Behind the battery of our quadcopter, two frame plates lie 20 mm apart with nothing between them. We need a piece there that ties them together between the rear arms, 100 a year.

Datum: aircraft's centre, x forward, on the lower plate's upper face.
- M3 screws come through both plates at (-63, ±28) and (-66, ±37), and need 5 mm of thread or more from each side.
- The battery bay's rear wall is at x = -57.7.
- The shell's waist curves in behind: inside radius 51.5 mm about (-114, 0).
- The rear arms' nearest corners are at (-63.6, ±49.5).

A hard landing presses down with up to 20 N at each of the (-63, ±28) screws. One motor pulling alone adds 13 N of shear between the plates. It sits inside the shell, but damp gets in.

The space is a crescent, only 4.8 mm deep in the middle and wider at the ends, where the screws are. A bar milled from 6061-T6 can follow it and take threads directly, so no nuts are needed in a place that no spanner reaches.

The front face is flat at x = -58.3, which leaves 0.6 mm to the bay. The back follows the waist at a 52.2 mm radius, 0.7 mm inside the shell. That leaves 3.5 mm of metal in the middle and about 11 mm at the inner screws. The ends stop at y = ±41, 8.5 mm short of the arms, and their front faces taper.

All four holes run through the 20 mm height and are tapped M3 at both ends, so that screws enter from both plates.

The loads are small for this section. Three 12 mm holes, 15 mm apart, lighten the thin middle and leave 4 mm above and below as flanges.

The model, in CadQuery:

```python
"""Rear rail. It fills the waist behind the battery; the origin is the aircraft's centre, on the lower plate."""

import cadquery as cq

TUBE = 20
PLATE_INSET = 2.2
REAR_POSTS, TAIL_SCREWS = ([(x, side * y) for side in (1, -1)] for x, y in ((-63, 28), (-66, 37)))
TAIL_FRONT, TAIL_BACK, TAIL_L, TAIL_TAPER, TAIL_HOLE, TAIL_PITCH = -58.3, -70, 82, 5, 12, 15  # the rail that ties the rear arms together
WAIST_Y = 64
WAIST_BLEND = 50

end = TAIL_L / 2
half = [(TAIL_BACK, end), (TAIL_FRONT - TAIL_TAPER, end), (TAIL_FRONT, end - 3 * TAIL_TAPER)]

result = (
    cq.Workplane("XY")
    .polyline([(x, -y) for x, y in half] + half[::-1])
    .close()
    .extrude(TUBE)
    .pushPoints([(-WAIST_Y - WAIST_BLEND, 0)])
    .circle(WAIST_BLEND + PLATE_INSET)
    .cutThruAll()
    .pushPoints(REAR_POSTS + TAIL_SCREWS)
    .circle(1.5)  # M3
    .cutThruAll()
    .copyWorkplane(cq.Workplane("YZ", origin=(TAIL_FRONT, 0, TUBE / 2)))
    .rarray(TAIL_PITCH, 1, 3, 1)
    .circle(TAIL_HOLE / 2)
    .cutThruAll()
)
```
